- Stiff core of a leg brace's shoe; joins the two ankle brackets under the foot.
- Datum: under the ankle axis on the foot's centreline, x forward, y toward the other leg, in mm.
- Bracket flanges lie below. M4 screws come up through them at (-16, ±23), (19, ±20) and (64, ±26). Nothing may stand out above, where a cloth sock is cemented on.
- Room inside the shoe: from x = -63, about 61 wide at x = -15, 84 at 64 and 90 at 115.
- The toes must bend at x = 126.
- Two sensor leads with a plug of 6.5 mm diameter pass down near (5, -32).
- Load: 50 N m at the ankle, pressed out at the ball of the foot.
- Mass matters here, because the knee has to swing it.
- 30 a year.

The plate takes bending from the ankle to the ball, then has to let the toes go. So it ends at x = 123, just behind the toe joint. It is laser-cut from 4 mm 6061-T6, with its outline 0.8 mm inside the upper.

The 50 N m comes out as about 410 N at the front edge. At the front screws that makes 24 N m on some 58 mm of remaining width, or about 155 MPa. Behind them the slots leave only about 37 mm. The flanges below share the load there, but even the full 24 N m would give 243 MPa, under the alloy's yield of about 275.

Six M4 threads are cut in the plate itself, so no nuts stand under the foot. Two slots of 96 × 8 mm along the middle and four of 28 × 12 mm take out about 29 g. A notch in the outer edge, 7 mm wide and about 14 mm deep, passes the sensor plug.

The model, in build123d:

```python
"""Foot plate."""

import functools
import math
from build123d import *

OUTER, INNER = -1, 1  # sides of the leg
FLANGE_SCREWS = [(-16, 23), (19, 20), (64, 26)]
SOLE_PLUG_XY = (5, -62)
SOLE_JOINT = 126
SOLE_GAP = 6
PLATE_T = 4
UPPER_T = 2
SHOE_FULLNESS = 2.7
SHOE_ROWS = [(2, -64, 187, 31, 55, 0), (20, -68, 191, 33, 57, 0), (34, -70, 190, 35, 56, 1), (46, -70, 180, 35, 53, 2), (56, -70, 158, 35, 49, 4),
             (72, -69, 122, 35, 45, 6), (88, -66, 88, 35, 42, 7), (102, -64, 62, 35, 39, 6), (118, -64, 47, 35, 38, 4)]
LEAD_SLOT = (24, 7)


def sin(angle):
    return math.sin(math.radians(angle))


def cos(angle):
    return math.cos(math.radians(angle))


def lifted(points, z):
    return [(x, y, z) for x, y in points]


UP = (Align.CENTER, Align.CENTER, Align.MIN)


def even(rows, count, weights=(1, 1, 1)):
    """Rows at even steps, on curves that pass through the given ones and never overshoot them."""
    steps = [math.hypot(*(w * (v - u) for w, u, v in zip(weights, a, b))) for a, b in zip(rows, rows[1:])]
    rates = [[(v - u) / h for u, v in zip(a, b)] for a, b, h in zip(rows, rows[1:], steps)]
    slopes = [rates[0], *([2 * p * q / (p + q) if p * q > 0 else 0 for p, q in zip(a, b)] for a, b in zip(rates, rates[1:])), rates[-1]]
    out = []
    for i in range(count):
        s, k = i * sum(steps) / (count - 1), 0
        while k < len(steps) - 1 and s > steps[k]:
            s, k = s - steps[k], k + 1
        t, h = s / steps[k], steps[k]
        out.append([(1 + 2 * t) * (1 - t) ** 2 * a + t * (1 - t) ** 2 * h * p + t * t * (3 - 2 * t) * b + t * t * (t - 1) * h * q
                    for a, b, p, q in zip(rows[k], rows[k + 1], slopes[k], slopes[k + 1])])
    return out


def curve(points, closed=False):
    return Edge.make_spline([Vector(p) for p in points], periodic=closed, parameters=list(range(len(points) + closed)))


def shoe_point(row, turn):
    height, heel, toe, narrow, wide, lean = row
    along, across = (math.copysign(abs(v) ** (2 / SHOE_FULLNESS), v) for v in (cos(turn), sin(turn)))
    return Vector((heel + toe + (toe - heel) * along) / 2, narrow * across + ((wide - narrow) * across + lean) * (along + 1) / 2, height)


def shoe_surface(k, turn, off):
    """A point at a distance from the upper's face, level with its row k."""
    rows = shoe_rows()
    around = shoe_point(rows[k], turn + 1) - shoe_point(rows[k], turn - 1)
    normal = around.cross(shoe_point(rows[min(k + 1, len(rows) - 1)], turn) - shoe_point(rows[max(k - 1, 0)], turn)).normalized()
    way = Vector(normal.X, normal.Y)
    return shoe_point(rows[k], turn) + way * (off / way.length ** 2)


@functools.cache
def shoe_rows():
    return even(SHOE_ROWS, 20, (1, 0, 0.5))


def shoe_wire(k, off):
    turns = [t - 9 * sin(4 * t) for t in range(0, 360, 15)]
    return Wire([curve([shoe_surface(k, turn, off) for turn in turns], closed=True)])


def shoe_outline(off):
    return Face(shoe_wire(1, off).translate((0, 0, -shoe_rows()[1][0])))


def bores(points, diameter, foot=-60, top=60):
    with Locations(*lifted(points, foot)):
        Cylinder(diameter / 2, top - foot, align=UP, mode=Mode.SUBTRACT)


def notch(x0, x1, y0, y1, z0=-200, z1=200, mode=Mode.SUBTRACT):
    with Locations((x0, y0, z0)):
        Box(x1 - x0, y1 - y0, z1 - z0, align=Align.MIN, mode=mode)


def sole_layer(off, thickness, x0=-100, x1=220):
    with BuildPart() as layer:
        extrude(shoe_outline(off), thickness, dir=(0, 0, 1))
        notch(x0, x1, -80, 80, mode=Mode.INTERSECT)
    return layer.part


with BuildPart() as plate:
    add(sole_layer(-UPPER_T - 0.8, PLATE_T, x1=SOLE_JOINT - SOLE_GAP / 2))
    with BuildSketch():
        with Locations(*[(34, y) for y in (-7, 7)]):
            SlotOverall(96, 8)
        with Locations(*[(x, side * y) for x, y in ((42, 25), (98, 28)) for side in (OUTER, INNER)]):
            SlotOverall(28, 12)
        with Locations((SOLE_PLUG_XY[0], -32)):  # way for the sole leads
            SlotOverall(*LEAD_SLOT, rotation=90)
    extrude(amount=PLATE_T, mode=Mode.SUBTRACT)
    bores([(x, side * y) for x, y in FLANGE_SCREWS for side in (OUTER, INNER)], 4)

result = plate.part
```
